Each terminal of a motor breaker has a plate under its screw head that presses the wires onto a flat copper strap. Sizes in mm.
- Two copper wires of 1 to 4 mm² (1.1 to 2.3 thick) lie one on each side of the screw. They may be unequal and must not spread outward.
- Screw: head 7.4 wide, then a plain neck 3.55 thick and 2.6 long, then M4 thread. The plate is put on before the thread is rolled, and must afterwards stay on and lift with the screw.
- Torque 1.7 N m, which gives a pull of about 2,100 N.
- Room: side walls 12.2 apart, with the screw midway. Along the wires there is a wall 4.5 from the screw's axis on the inner side. On the other side the wire opening's outer face is 7.7 away, and live metal must stay at least 3.5 behind it.
- Cabinet air, -10 to 50 °C.
- 3,000,000 a year.

Wires under a flat plate would be free to spread away from the screw. This plate is therefore bent to a roof, with sides sloping at 33° that push both wires down and inward.

The hole is a slot, 3.8 mm along the wires and 5 mm across them. It slips over the 3.55 mm neck but not over the finished M4 thread, so the plate stays captive. The ridge has a flat only about 1 mm wide. The head bears on it in front of and behind the slot, and the plate can rock. A 1 mm² wire beside a 4 mm² one needs about 11°. A round 3.8 mm hole would stop the plate on the neck at about 5° and leave the thin wire loose; the slot allows about 20°.

Along the wires the plate is 8 mm long. It ends 4 mm from the axis, 3.7 mm behind the opening's face and clear of the inner wall. Across, it measures about 9.6 mm, which leaves 1.3 mm to each side wall, or 0.6 mm when the plate has slid to one end of its slot.

Half the screw's pull, about 1,050 N, tries to flatten each side. I use C45 steel, 2.5 mm thick, stamped, then hardened and tempered to 40 HRC. It is zinc plated against rust, and baked after plating so that hydrogen does not crack it. The wires press up to 2.9 mm outside the ridge's flat and 2.7 mm below the middle of its thickness. On the 33° slope they also push each side outward, with 1,050 × tan 33°, about 680 N if friction is left out. Beside the slot only 4.2 mm of plate is left, so the bending stress is (1,050 × 2.9 + 680 × 2.7) / (4.2 × 2.5² / 6), about 1,100 MPa, roughly the yield of C45 at that temper. In a plate 1.6 mm thick the distances would be 2.8 and 2.3 mm and the stress (1,050 × 2.8 + 680 × 2.3) / (4.2 × 1.6² / 6), about 2,500 MPa, and the roof would start to flatten. Even 2 mm would leave about 1,700 MPa.

The thick plate needs a longer neck on the screw. Rocked by 11°, its underside beside the slot reaches about 2.8 mm below the head, and would meet the thread under a neck of 2.6 mm. I ask the screw's designer for a neck 3.2 mm long.

The slot also lets the plate slide 0.7 mm to one side. One of its lower edges is then only 2.7 mm from the screw's axis, while a 4 mm² wire lying against the thread has its middle at 3.15 mm. That edge pushes the wire outward, which it must not do, and only friction holds the wire.

Whether the roof keeps its shape at full torque, and still holds two 4 mm² wires when it sits to one side in its slot, is to be tested. If a wire slips outward, the plate must become wider and its slot shorter.

The part in OpenSCAD (millimetres):

```openscad
// Clamp plate. Put on the screw's blank before the thread is rolled, it stays captive on the neck and rocks there.

$fn = 96;

clamp_t = 2.5;  // C45 at 40 HRC, baked after plating
clamp_w = 8.2;
clamp_l = 8;
clamp_crown = 3.2;  // the ridge is flat where it seats the head
clamp_slope = 33;
clamp_hole = 3.8;  // along the wires: passes the neck, not the thread
clamp_slot = 5;  // across the wires, so that the plate can rock

bend_r = 1.5 * clamp_t;  // along the middle line
bend_steps = 12;

function reversed(points) = [for (i = [len(points) - 1 : -1 : 0]) points[i]];

function mirrored(half) = concat(half, [for (p = reversed(half)) [-p[0], p[1]]]);

function eave_z(width) = -clamp_t / 2 - (width - clamp_crown) / 2 * tan(clamp_slope);

// One face of the strip, from the crown to the eave, at a distance from the middle line.
function face(distance) = concat(
    [for (i = [0 : bend_steps])
        let (a = clamp_slope * i / bend_steps)
        [clamp_crown / 2 - bend_r * tan(clamp_slope / 2) + (bend_r + distance) * sin(a),
         -clamp_t / 2 - bend_r + (bend_r + distance) * cos(a)]],
    [[clamp_w / 2 + distance * sin(clamp_slope),
      eave_z(clamp_w) + distance * cos(clamp_slope)]]
);

// Strip of thickness clamp_t, with an inner bend radius of clamp_t.
module bent() {
    rotate([90, 0, 0])
        linear_extrude(clamp_l, center = true)
            polygon(mirrored(concat(face(clamp_t / 2), reversed(face(-clamp_t / 2)))));
}

difference() {
    bent();
    translate([0, 0, -4])
        hull()
            for (s = [-1, 1])
                translate([s * (clamp_slot - clamp_hole) / 2, 0, 0])
                    cylinder(d = clamp_hole, h = 5);
}
```
